A 50 kVA transformer has a core with two upright legs. This part closes the magnetic path across their tops, after the coils have been lowered over them. Datum: middle of the core's depth, at the top of the window between the legs; x across, y back, z up, in mm.
- Legs: 90 wide, 110 deep, centres at x ±100. Their ends will be cut to suit this part.
- The windings work at 4 V a turn, 60 Hz.
- The whole core may lose about 140 W, and the unit may make 45 dBA at most.
- Clamps press on the front and rear faces, y ±55, through insulating liners. Their M10 bolts cross at x ±157, z 55.
- The core's only earth is a copper strip 20 wide and 0.5 thick. It enters 25 deep from above at x 0, y -45.
- 1,200 a year.

The yoke carries the legs' full flux, so it has their section, 90 x 110 mm. At 96% fill that is 95 cm², and 4 / (4.44 x 60 x 0.0095) = 1.58 T.

Grain-oriented steel loses least along its grain, which here runs the yoke's length. The ends are mitred at 45°, so that the flux turns into the legs with little path across the grain. Sheets 0.27 mm thick keep eddy currents small.

The stack has 22 packets of 5 mm, whose long edges measure 280 and 300 mm by turns. Each joint thus lies 10 mm along from its neighbour's, and the flux can pass a gap through the steel beside it. 

No bolt holes narrow the path, as the clamp bolts pass beyond the yoke's ends. A 0.5 mm gap between two sheets takes the earth strip. The sheared stack is varnished and baked with the core.

The model, in CadQuery:

```python
"""Top yoke. The origin is the yoke's middle, 45 mm above the brief's datum at the top of the window."""

import cadquery as cq

LIMB = 90
STACK = 110
PACKETS, CORE_LAP = 22, 10
WINDOW_W = 110
STRIP_W = 20
STRIP_T = 0.5
STRIP_TUCK = 25
STRIP_INSET = 10


def limb(window, lap):
    """Mitred laminations, long edge upward; the packets are longer and shorter by the lap in turn, so that the joints interleave."""
    packet = STACK / PACKETS
    stack = cq.Workplane("XZ")
    for first, longer in enumerate((lap, -lap)):
        half = (window + 2 * LIMB + longer) / 2
        profile = [
            (-half, LIMB / 2),
            (half, LIMB / 2),
            (half - LIMB, -LIMB / 2),
            (-half + LIMB, -LIMB / 2),
        ]
        for k in range(first, PACKETS, 2):
            stack = stack.union(
                cq.Workplane("XZ")
                .workplane(offset=k * packet - STACK / 2)
                .polyline(profile)
                .close()
                .extrude(packet)
            )
    return stack


stack = limb(WINDOW_W, -CORE_LAP)

# the earth strip parts two laminations
strip = (
    cq.Workplane("XY")
    .box(STRIP_W, STRIP_T, STRIP_TUCK, centered=(True, True, False))
    .translate((0, STRIP_INSET - STACK / 2, LIMB / 2 - STRIP_TUCK))
)

result = stack.cut(strip)
```
